This upright tray carries the electronics in a humanoid's chest, between two frame walls 216 mm apart. Coordinates (x, z) count from the middle, at the height of the lower wall screws.

- Walls: M4 screws from each side at z 0 and 100.
- In front: two computers, 110 and 112 mm square, centred at (0, 45) and (0, 195), each with M3 threads on a 90 mm square; 0.7 and 0.52 kg.
- Behind: a power board centred at (0, 45), on 8 mm spacers, with M3 screws at (±88, 0), (±88, ±39), (±42, 0) and (0, ±49) from its centre.
- Behind: a contactor, 40 mm across, at (0, 126), with M4 screws 50 mm apart.
- Cables cross from back to front 60 to 85 mm out, at z 115 to 135; two more, for the head, 70 to 80 mm out, at z 190 to 220.
- Screws for the computers must not foul the board.
- 100 a year.

One plate with a populated face on each side keeps all the electronics in a unit that can be wired on the bench. It is milled from 8 mm 6061, thick enough for M4 threads in its two side edges.

The outline is an upside-down T. The lower part fills the 216 mm between the walls. Above z = 110 it narrows to 108 mm, which still takes the upper computer's screws and leaves the sides free for the cables.

The computers' screws come from behind, and their heads sink 4 mm into the plate, so the whole 8 mm under the power board stays free for its solder joints. The board's and the contactor's screws go into threads in the plate itself.

Most of the area carries nothing, so it is cut away: a 72 × 84 mm window behind each computer, two slots under the board and a 36 mm hole under the contactor. Notches in the side edges leave only the tabs that hold the wall screws.

The part in build123d (millimetres):

```python
"""Computer tray. Computers in front, power board and contactor behind.

Front is -y. Here z counts from the ground under the robot: the lower wall screws, the brief's z = 0, lie at 1090."""

import math
from build123d import *

CLEAR = {2: 2.4, 2.5: 2.9, 3: 3.4, 4: 4.5, 5: 5.5, 6: 6.6}  # ISO 273 medium
COUNTERBORE = {2: 4.4, 2.5: 5.2, 3: 6.2, 4: 7.5, 5: 9.5}
FRAME_X = 108
FRAME_T = 8
TRAY_SCREWS = [(0, 1090), (0, 1190)]
AI_Z, MOTION_Z, COMPUTER_PITCH = 1135, 1285, 90
POWER_Z = 1135
CONTACTOR = (40, 58)
CONTACTOR_Z = 1216
CONTACTOR_PITCH = 50
POWER_POSTS = [(s * x, s * z) for s in (1, -1) for x, z in ((88, 39), (88, 0), (88, -39), (42, 0), (0, 49))]
CUT = Mode.SUBTRACT
PLANES = {"x": Plane.YZ, "y": Plane.XZ, "z": Plane.XY}


def spot(axis, point, along):
    """A point of the sketch across that axis, in space."""
    u, v = point
    return Vector({"x": (along, u, v), "y": (u, along, v), "z": (u, v, along)}[axis])


def grid(across, high, about=(0, 0)):
    return [(about[0] + s * across / 2, about[1] + t * high / 2) for s in (1, -1) for t in (1, -1)]


def shifted(points, by):
    return [(u + by[0], v + by[1], *rest) for u, v, *rest in points]


def flipped(points):
    return [(-u, *rest) for u, *rest in points]


def both(half):
    """A symmetric outline from its right half."""
    return half + flipped([p for p in half if p[0]])[::-1]


def outline(corners, radius=0):
    """A sketch through corners (u, v) or (u, v, corner radius)."""
    if sum(a[0] * b[1] - a[1] * b[0] for a, b in zip(corners, corners[1:] + corners[:1])) < 0:
        corners = corners[::-1]
    points, ends, edges = [Vector(c[:2]) for c in corners], [], []
    for k, (here, (_, _, *own)) in enumerate(zip(points, corners)):
        r, back, on = own[0] if own else radius, (points[k - 1] - here).normalized(), (points[(k + 1) % len(points)] - here).normalized()
        tangent = r / math.tan(math.radians(back.get_angle(on)) / 2)
        ends.append((here + back * tangent, here + on * tangent))
        if r:
            edges.append(Edge.make_tangent_arc(ends[-1][0], -back, ends[-1][1]))
    with BuildSketch(mode=Mode.PRIVATE) as sketch:
        make_face(edges + [Edge.make_line(ends[k - 1][1], ends[k][0]) for k in range(len(ends))])
    return sketch.sketch


def panel(u0, u1, v0, v1, radius=0):
    return outline([(u0, v0), (u1, v0), (u1, v1), (u0, v1)], radius)


def disc(d, at=(0, 0)):
    with BuildSketch(mode=Mode.PRIVATE) as sketch:
        with Locations(at):
            Circle(d / 2)
    return sketch.sketch


def prism(axis, sketch, a, b, mode=Mode.ADD):
    """Extrudes a sketch, or several, from a to b along the axis."""
    place = Location(spot(axis, (0, 0), min(a, b))) * PLANES[axis].location
    faces = [f.moved(place) for s in (sketch if isinstance(sketch, list) else [sketch]) for f in s.faces()]
    return extrude(faces, abs(b - a), dir=spot(axis, (0, 0), 1), mode=mode)


def holes(axis, points, d, a, b):
    prism(axis, [disc(d, p) for p in points], a, b, CUT)


def screw_holes(axis, points, size, far, seat, mouth):
    """Clearance holes from far to the head's seat, counterbored from there to the mouth."""
    holes(axis, points, CLEAR[size], far, seat)
    holes(axis, points, COUNTERBORE[size], seat, mouth)


def edge_threads(points):
    for s in (1, -1):
        holes("x", points, 4, s * (FRAME_X - 11), s * FRAME_X)


def computer_screws():
    return [p for z in (AI_Z, MOTION_Z) for p in grid(COMPUTER_PITCH, COMPUTER_PITCH, (0, z))]


def contactor_screws(z):
    return [(s * CONTACTOR_PITCH / 2, z) for s in (1, -1)]


half = FRAME_T / 2
with BuildPart() as tray:
    prism("y", outline(both([(FRAME_X, 1080), (FRAME_X, 1200), (54, 1200, 10), (54, 1340, 8)])), -half, half)
    prism("y", [panel(-36, 36, z - 42, z + 42, 10) for z in (AI_Z, MOTION_Z)] + [panel(s * 52, s * 82, POWER_Z - 45, POWER_Z + 52, 8) for s in (1, -1)], -half, half, CUT)
    prism("y", [panel(s * 94, s * 120, 1100, 1180, 8) for s in (1, -1)], -half, half, CUT)
    holes("y", [(0, CONTACTOR_Z)], CONTACTOR[0] - 4, -half, half)
    holes("y", contactor_screws(CONTACTOR_Z), 4, -half, half)
    screw_holes("y", computer_screws(), 3, -half, 0, half)
    holes("y", shifted(POWER_POSTS, (0, POWER_Z)), 3, -half, half)
    edge_threads(TRAY_SCREWS)

result = tray.part
```
